Each conveyor roller turns on two bearings with 11 mm hexagonal bores. Please design the fixed axle through them.

Measure from the rear rail's inner face. The bearings' centres lie at 6.5 and 575.5 mm. The front rail's face is at 590. Just inside it, from 582, is a strip with an open-topped slot, 11.4 wide and pointed at the bottom, into which the axle drops. The rear rail has a plain 6.6 mm hole on the axis and no slot.

The worst roller carries 1 kN, of which 800 N reaches the rear bearing. The axle must not turn, and a roller must lift out from above once its rear end is released. Dry indoor air. 180 a year.

The bearings call for a hexagon, so I saw bright 11 mm bar in S235 and leave its flats as drawn. The slot keeps it from turning, and no flats need milling.

The length is 589, one less than the gap between the rails, so the axle drops in without forcing and still fills most of the strip.

Only the rear end needs fixing. An M6 thread, 13 deep, takes a screw through the rail's hole and pulls the end face against the rail. At about 9 kN of preload, friction holds some 1.3 kN against the 800 N. The front end stays plain, so one screw frees the axle.

Bending is small because the bearing sits close to the rail: 800 × 6.5 = 5.2 N m, or about 40 MPa at the tapped end. Zinc plating is enough for dry air.

CAD program (CadQuery, mm):

```python
"""Roller axle."""

import math
import cadquery as cq

BED_FRONT_Y, BED_REAR_Y = 170, 760
AXLE_AF, AXLE_L = 11, BED_REAR_Y - BED_FRONT_Y - 1

# Blind M6 tapped hole in the front end
TAP_D, PITCH, TAP_DEPTH = 6, 1.0, 13


def tapped_hole(d, pitch, depth):
    """Thread, core below it and drill point, revolved about z."""
    r, core, floor = d / 2, (d - pitch) / 2, depth + 3 * pitch
    return (
        cq.Workplane("XZ")
        .polyline([(0, 0), (r, 0), (r, depth), (core, depth), (core, floor), (0, floor + 0.6 * core)])
        .close()
        .revolve(360, (0, 0, 0), (0, 1, 0))
    )


result = (
    cq.Workplane("XY")
    .polygon(6, AXLE_AF / math.cos(math.pi / 6))
    .extrude(AXLE_L)
    .cut(tapped_hole(TAP_D, PITCH, TAP_DEPTH))
)
```
